- The load-bearing half of a robot's forearm, 200 mm from elbow to wrist axis.
- Datum: elbow axis; x to the wrist; z = 0 on the face towards the neighbouring links, which turn 2 mm away.
- Elbow drive's output at x = 0: Ø45 pilot, 1.5 mm high; six M4 screws on a 36 mm circle, heads on the +z side; a Ø3 dowel.
- Wrist drive at x = 200, on the +z side: Ø62 case, Ø48 spigot 8 mm long ending at z = 0; six M2.5 screws and a dowel on a 56 mm circle.
- A driver must reach four M3 screws behind the plate, 36 mm from the wrist axis.
- A loose pin through this plate and its neighbour sets each joint's zero: Ø3 at x = -34, y = 0 for the elbow; Ø2.5 for the wrist, 36 mm from its axis and 20° from x towards +y.
- Cable hump on z = 0 at x = 106: Ø18 windows at y = ±21, screws at x = 106 ± 19, y = ±9.
- Cover over the +z side: inner half width 41 mm at the elbow, 42.5 at the wrist, both at its rim at z = 0.5, from where it narrows with 1.5° of draft; M2.5 side screws at x = 60 and 140, z = 6.5. Cables pass above z = 34.
- Loads: 60 N m from the elbow; 140 N sideways at x = 260.
- 300 a year.

The sideways push bends the plate in its weak direction, with 140 × 0.26 = 36 N m at the elbow. A flat plate 8 mm thick and 80 wide has 3,400 mm⁴. I mill a tray instead, with a 3 mm floor and 3 mm walls 28 mm high. The two walls alone give 2 × 3 × 28³ / 12 = 11,000 mm⁴, and the cables still pass above them.

It is cut from 6061 plate in two set-ups and painted. Both drive faces stay thicker: 6 mm at the elbow, of which the screws grip 4.5 after the pilot recess, and 8 mm at the wrist, as long as the spigot. Cross ribs at x = 79 and 133 leave a bay between them for the cable windows. Bay corners have a 5.5 mm radius for the cutter.

Round the wrist seat, four 6 mm holes let a driver through at two angles of the wrist, a quarter turn apart. The plate's edge stands 0.6 mm inside the cover at the rim, and 0.3 mm at z = 12, where the draft has brought the cover closer. The side threads are drilled in a jig.

The model, in CadQuery:

```python
"""Forearm plate."""

import math
import cadquery as cq

LINK_L = 200
A2_POSE, A3_POSE = 42.5, 85                  # from upright, and from stretched out
A4_POSE = 180 - A2_POSE - A3_POSE            # the tool points down
FIT = 0.04
LEAD = 0.3
SLIP = 0.03                                  # a dowel is tight in one piece, and its hole in the next is reamed so much over
WALL = 2.5                                   # moulded shells
CLEARANCE = {2: 2.4, 2.5: 2.9, 3: 3.4, 4: 4.5, 5: 5.5, 6: 6.6}
FLOOR_T = 3
SKIRT_PLAY = 0.6
TRAY_INSET, RIB_T, BAY_R, SEAT_PLAY = 4, 3, 5.5, 0.3                  # each plate rises under its shell as a ribbed tray
SIDE_SCREW_X = (60, 140)
FORE_R = (43.5, 45)                          # at the elbow and at the wrist
FORE_PLATE_BEVEL = 0.8
FORE_PLATE_T, FORE_SCREW_Z, ELBOW_POCKET_R = 12, 6.5, 26
FORE_TRAY_X, FORE_TRAY_H, FORE_RIB_X = (0, 186), 28, (79, 133)
SADDLE_X = 106
SADDLE_PORT_Y = 21
SADDLE_BOSSES = [(x, y) for x in (-19, 19) for y in (-9, 9)]
WINDOW_D = 18
A4_ZERO_R, A4_ZERO_ANGLE = 36, 20
MOUNT_SCREW = 25.5

LARGE = {
    "bolt_r": 34,
    "dowel": (3, 30),
    "seal": (45, 52),                        # shaft, outside
    "out_r": 18,
    "out_screw": ("ISO4762", 4, 12),         # standard, thread, length
}
SMALL = {
    "case_d": 62,                            # gear case and mounting flange
    "spigot_d": 48,                          # pilot in the link
    "bolt_r": 28,
    "bolt": (2.5, 30, 25),                   # thread, mounting length, tie length
    "dowel": (2.5, 24),
}
SEAT_T, PILOT_H, GRIP = 8, 1.5, 4.5          # link under a drive; output's pilot in the next link; link under the output screws
MOUNT_ANGLES = (22.5, 67.5, 157.5, 202.5, 247.5, 337.5)
DOWEL_ANGLE = 180
OUT_ANGLES = range(0, 360, 60)
OUT_DOWEL_ANGLE = 30
HEAD_Z = PILOT_H + GRIP
SKIRT_INSET = WALL + SKIRT_PLAY
TRAY_WALL = TRAY_INSET + RIB_T - SKIRT_INSET + 0.1
FORE_SEAT_R = SMALL["case_d"] / 2 + SEAT_PLAY


def polar(r, angle, x=0):
    return x + r * math.cos(math.radians(angle)), r * math.sin(math.radians(angle))


def link_outline(radii, inset=0):
    """Two round ends, a link's length apart, and their tangents."""
    r0, r1 = (r - inset for r in radii)
    angle = math.degrees(math.acos((r0 - r1) / LINK_L))
    (ax, ay), (bx, by) = polar(r0, angle), polar(r1, angle)
    return (
        cq.Workplane("XY")
        .moveTo(ax, ay)
        .threePointArc((-r0, 0), (ax, -ay))
        .lineTo(LINK_L + bx, -by)
        .threePointArc((LINK_L + r1, 0), (LINK_L + bx, by))
        .close()
    )


def half_width(radii, x):
    return radii[0] + (radii[1] - radii[0]) * x / LINK_L


def recess(r, z, depth, x=0, y=0):
    """A round seat with a lead-in, sunk from z; a negative depth goes down."""
    way = math.copysign(LEAD, depth)
    return (
        cq.Workplane("XZ")
        .polyline([(0, z), (r + LEAD, z), (r, z + way), (r, z + depth), (0, z + depth)])
        .close()
        .revolve(360, (0, 0), (0, 1))
        .translate((x, y, 0))
    )


def through(points, d):
    return cq.Workplane("XY").pushPoints(points).circle(d / 2).extrude(FORE_TRAY_H)


def forearm_bays():
    """The pockets between a tray's walls, the rims of its two round seats and its ribs"""
    room = (
        link_outline(FORE_R, TRAY_INSET + RIB_T)
        .extrude(FLOOR_T)
        .intersect(cq.Workplane("XY").box(LINK_L, 4 * FORE_R[0], FORE_TRAY_H, centered=(False, True, False)))
        .cut(through([(0, 0)], 2 * (ELBOW_POCKET_R + RIB_T)))
        .cut(through([(LINK_L, 0)], 2 * (FORE_SEAT_R + RIB_T)))
        .cut(cq.Workplane("XY").pushPoints([(x, 0) for x in FORE_RIB_X]).rect(RIB_T, 2 * LINK_L).extrude(FORE_TRAY_H))
    )
    return (
        room.faces(">Z").wires().toPending()
        .offset2D(-BAY_R)
        .offset2D(BAY_R)
        .extrude(FORE_TRAY_H, combine=False)
    )


tray = link_outline(FORE_R, TRAY_INSET).extrude(FORE_TRAY_H).intersect(
    cq.Workplane("XY")
    .box(FORE_TRAY_X[1] - FORE_TRAY_X[0], 4 * FORE_R[0], FORE_TRAY_H, centered=(False, True, False))
    .translate((FORE_TRAY_X[0], 0, 0))
)

plate = (
    link_outline(FORE_R, SKIRT_INSET)
    .extrude(FORE_PLATE_T)
    .faces("<Z").edges()
    .chamfer(FORE_PLATE_BEVEL)
    .union(tray)
    .cut(cq.Workplane("XY", origin=(0, 0, HEAD_Z)).circle(ELBOW_POCKET_R).extrude(FORE_TRAY_H))
    .cut(recess((LARGE["seal"][0] + FIT) / 2, 0, PILOT_H))
    .cut(recess(FORE_SEAT_R, FORE_TRAY_H, SEAT_T - FORE_TRAY_H, LINK_L))
    .cut(recess(SMALL["spigot_d"] / 2, SEAT_T, -SEAT_T, LINK_L))
    .cut(forearm_bays())
    .cut(through([(SADDLE_X, SADDLE_PORT_Y), (SADDLE_X, -SADDLE_PORT_Y)], WINDOW_D))
)

# output screws and dowel
plate = (
    plate
    .cut(through([polar(LARGE["out_r"], a) for a in OUT_ANGLES], CLEARANCE[LARGE["out_screw"][1]]))
    .cut(recess((LARGE["dowel"][0] + SLIP) / 2, PILOT_H, GRIP, *polar(LARGE["out_r"], -OUT_DOWEL_ANGLE)))
)

# drive screws and dowel; the wrist drive is turned half round
plate = (
    plate
    .cut(through([polar(SMALL["bolt_r"], a + 180, LINK_L) for a in MOUNT_ANGLES], SMALL["bolt"][0]))
    .cut(recess(SMALL["dowel"][0] / 2, SEAT_T, -SEAT_T, *polar(SMALL["bolt_r"], DOWEL_ANGLE + 180, LINK_L)))
)

# wrist screw access
mount_r = math.hypot(MOUNT_SCREW, MOUNT_SCREW)
plate = plate.cut(through([polar(mount_r, a - A4_POSE, LINK_L) for a in (45, 135, 225, 315)], 6))

# saddle screws
plate = plate.cut(through([(SADDLE_X + x, y) for x, y in SADDLE_BOSSES], CLEARANCE[3]))

# Each axis has two zero pin holes, in line when it stands at zero. A loose pin goes through both while a new drive learns its encoder's offset
plate = (
    plate
    .cut(recess(LARGE["dowel"][0] / 2, 0, FORE_PLATE_T, -LARGE["bolt_r"]))
    .cut(recess(SMALL["dowel"][0] / 2, 0, FORE_PLATE_T, *polar(A4_ZERO_R, A4_ZERO_ANGLE, LINK_L)))
)

# shell screws
for side in (1, -1):
    for x in SIDE_SCREW_X:
        y = half_width(FORE_R, x) - SKIRT_INSET + 0.1
        plate = plate.cut(cq.Workplane(obj=cq.Solid.makeCylinder(
            2.5 / 2, TRAY_WALL + 0.1, cq.Vector(x, side * y, FORE_SCREW_Z), cq.Vector(0, -side, 0))))

result = plate
```
